Bits in a powered screwdriver are locked by one ball in the spindle's wall. This sleeve holds the ball in, and frees it when a fitter pushes the sleeve up by hand. Heights are from the spindle's lower end.

- Spindle outside: 9.97.
- Ball: 2.5, centred 6.5 up. Locked, its outer side lies at radius 5.0; to free the bit it must move out 0.7.
- Wire snap ring on the spindle: centre 4.1 up, wire 0.8, outside 10.8. It is the lower stop.
- Collar, 15 outside, face 19 up: upper stop, after 3.5 of travel.
- Spring under the collar: 12.1 outside, 10.5 long when locked, 5 N rising to 10 N.
- After a bit change the sleeve must press the ball home by itself.
- 600 rpm, some oil mist. 600 needed a year.

The ball presses on one small spot of the bore, which would dent soft steel. So the sleeve is 42CrMo4, turned and bored from bar, hardened, with its land ground and the whole blackened.

From below the bore has four zones. First comes 11.6 mm of room, where the ball can move out about 0.75 mm. A 20° ramp follows, then a 10.02 mm land that slides on the spindle and holds the ball. Above it a 12.4 mm bore takes the spring.

The ramp does two jobs: it rests on the snap ring as the lower stop, and it wedges the ball inward as the spring returns the sleeve. Pushed up 3.5 mm, the ball lies just below the ramp.

The sleeve is 14 mm long, so its top meets the collar after exactly that travel. At 14.5 mm outside it stays within the collar.

The model, in OpenSCAD:

```openscad
// Chuck sleeve. z = 0 is its own lower end, which lies 1.5 above the spindle's when locked.
//
// Z_SPINDLE and Z_SLEEVE are the heights of these two ends in the whole machine.

$fn = 96;

LEAD = 0.3;
Z_SPINDLE = 321;
SNAP_Z = 4.1;
SNAP_WIRE = 0.8;
SLEEVE_D = 14.5;
SLEEVE_L = 14;
Z_SLEEVE = 322.5;
BALL_ROOM = 11.6;
LAND_D = 10.02;
LAND_TOP = 7;
SPRING_ROOM = 12.4;
CHUCK_RAMP = 20;  // the ramp sits on the snap ring and pushes the ball home
RAMP_TOP = Z_SPINDLE + SNAP_Z - Z_SLEEVE + SNAP_WIRE / 2 / sin(CHUCK_RAMP);
RAMP_L = (BALL_ROOM - LAND_D) / 2 / tan(CHUCK_RAMP);

// Half section of a turned piece, with its square outer corners chamfered.
module section() {
    polygon([
        // outside
        [SLEEVE_D / 2 - LEAD, 0],
        [SLEEVE_D / 2, LEAD],
        [SLEEVE_D / 2, SLEEVE_L - LEAD],
        [SLEEVE_D / 2 - LEAD, SLEEVE_L],
        // bore, from the top down
        [SPRING_ROOM / 2 + LEAD, SLEEVE_L],
        [SPRING_ROOM / 2, SLEEVE_L - LEAD],
        [SPRING_ROOM / 2, LAND_TOP],
        [LAND_D / 2 + LEAD, LAND_TOP],
        [LAND_D / 2, LAND_TOP - LEAD],
        [LAND_D / 2, RAMP_TOP],
        [BALL_ROOM / 2, RAMP_TOP - RAMP_L],
        [BALL_ROOM / 2, LEAD],
        [BALL_ROOM / 2 + LEAD, 0]
    ]);
}

module sleeve() {
    rotate_extrude() section();
}

sleeve();
```
